We need the bladed wheel for a robot vacuum's suction fan, 50,000 a year.
- Duty: 18,000 rpm, about 5 litres a second, at least 500 Pa. The motor gives 4 mN·m.
- Datum: motor's face, z toward the inlet.
- Shaft: 2.3 mm, ends at z 12, knurled from z 5 to 9. It turns clockwise, seen from the inlet.
- Motor screw heads stand up to z 4.1, 8 from the axis.
- A separate front ring is welded onto the blades. Its inner face is a cone from radius 21 at z 14 to radius 10.5 at z 17.4, where the air enters.
- The housing's wall comes as near as radius 22.5.
- Filtered air with some fine dust; noise matters, as it runs in living rooms.

At 18,000 rpm a 42 mm rim moves at 40 m/s, so ½ρu² is about 940 Pa. That leaves room for losses above the 500 Pa, to be tested.

Seven backward-curved blades suit a small motor and are quieter than radial ones. At the eye the air enters 2π × 10.5 × 11.4 = 752 mm² at 6.6 m/s, while the blades move at 19.8; that is an angle of about 19°, and the blades start at 16°. They leave the rim at 18°. Their tops follow the front ring's cone, so the weld closes all along.

The back disc is 1.4 thick and starts at z 4.6, 0.5 above the screw heads. The hub tapers toward the inlet to turn the air outward. Its bore is 2.265 over the knurl, a press fit, and wider beyond.

ABS is light and welds well. The stress from spinning, ρu², is under 2 MPa. The blades draw straight out of the mould.

The part in OpenSCAD (millimetres):

```openscad
// Impeller. Backward-curved blades, 16 degrees at the eye and 18 at the rim.

$fn = 144;
eps = 0.01;

DRAFT = 0.7;
LEAST_DRAFT = 0.55;
IMPELLER_D = 42;
EYE_D = 21;
BLADES = 7;
BLADE_W = 8;

rim = IMPELLER_D / 2;
low = 6 + BLADE_W;
eye = EYE_D / 2;
high = 9.4 + BLADE_W;

FLOOR = 6;          // top of the back plate
ROOT = 5.5;         // the blades start inside the plate
FOOT_R = 0.7;       // fillet along both sides of a blade
FOOT_STEPS = 10;

function polar(r, angle) = [r * cos(angle), r * sin(angle)];

// Centre of the circle through three points
function centre(a, b, c) =
    let (u = b - a, v = c - a)
    a + [v.y * (u * u) - u.y * (v * v), u.x * (v * v) - v.x * (u * u)] / (2 * cross(u, v));

function along(ends, t) = ends[0] + t * (ends[1] - ends[0]);

inner = [polar(eye, 0), polar(14.6, 47), polar(rim - 1.35, 88)];
outer = [polar(eye + 1.35, 0), polar(15.95, 46), polar(rim - 0.05, 86)];

// Side of a blade, [distance outwards, z]: foot fillet, then the drafted wall
foot = FOOT_R / cos(DRAFT) - (FLOOR + FOOT_R - ROOT) * tan(DRAFT);
flank = concat(
    [[foot, ROOT - 0.5]],
    [for (i = [0 : FOOT_STEPS])
        let (t = 90 + (DRAFT - 90) * i / FOOT_STEPS)
        [foot - FOOT_R * cos(t), FLOOR + FOOT_R - FOOT_R * sin(t)]],
    [[-(high + 1 - ROOT) * tan(DRAFT), high + 1]]
);

// Round body bounded by a blade's side; way is 1 with the blade inside it, -1 outside
module side(arc, way) {
    c = centre(arc[0], arc[1], arc[2]);
    r = norm(arc[0] - c);
    translate(c)
        rotate_extrude()
            polygon(concat(
                [[0, high + 1], [0, ROOT - 0.5]],
                [for (p = flank) [r + way * p.x, p.y]]
            ));
}

// The space between the two drafted ends of a blade
module between_ends() {
    first = [inner[0], outer[0]];
    last = [inner[2], outer[2]];
    module span()
        polygon([along(first, -3), along(first, 10), along(last, 10), along(last, -3)]);

    hull() {
        translate([0, 0, ROOT])
            linear_extrude(height = eps, scale = 1)
                offset(delta = -eps * tan(DRAFT)) span();
        translate([0, 0, high - eps])
            linear_extrude(height = eps)
                offset(delta = -(high - ROOT) * tan(DRAFT)) span();
    }
}

module blade() {
    difference() {
        intersection() {
            between_ends();
            side(outer, 1);
        }
        side(inner, -1);
    }
}

// Hole on a tapered core pin; d is at the mouth, z0
module cored(d, z0, z1) {
    translate([0, 0, z1])
        cylinder(
            h = z0 - z1 + eps,
            r1 = d / 2 - (z0 - z1) * tan(LEAST_DRAFT),
            r2 = d / 2 + eps * tan(LEAST_DRAFT)
        );
}

difference() {
    union() {
        rotate_extrude()
            polygon([[0, 4.6], [rim + 2, 4.6], [rim + 2, FLOOR], [5, FLOOR],
                     [2.8, 8.5], [2.6, 12], [0, 12]]);
        for (k = [0 : BLADES - 1])
            rotate([0, 0, k * 360 / BLADES]) blade();
    }

    // rim and shroud clearance
    rotate_extrude()
        polygon([[rim, 4], [rim, low], [eye, high], [eye, high + 1],
                 [rim + 3, high + 1], [rim + 3, 4]]);

    // shaft
    translate([0, 0, 4]) cylinder(h = 5 + eps, d = 2.265);
    cored(2.6, 12, 9);
}
```
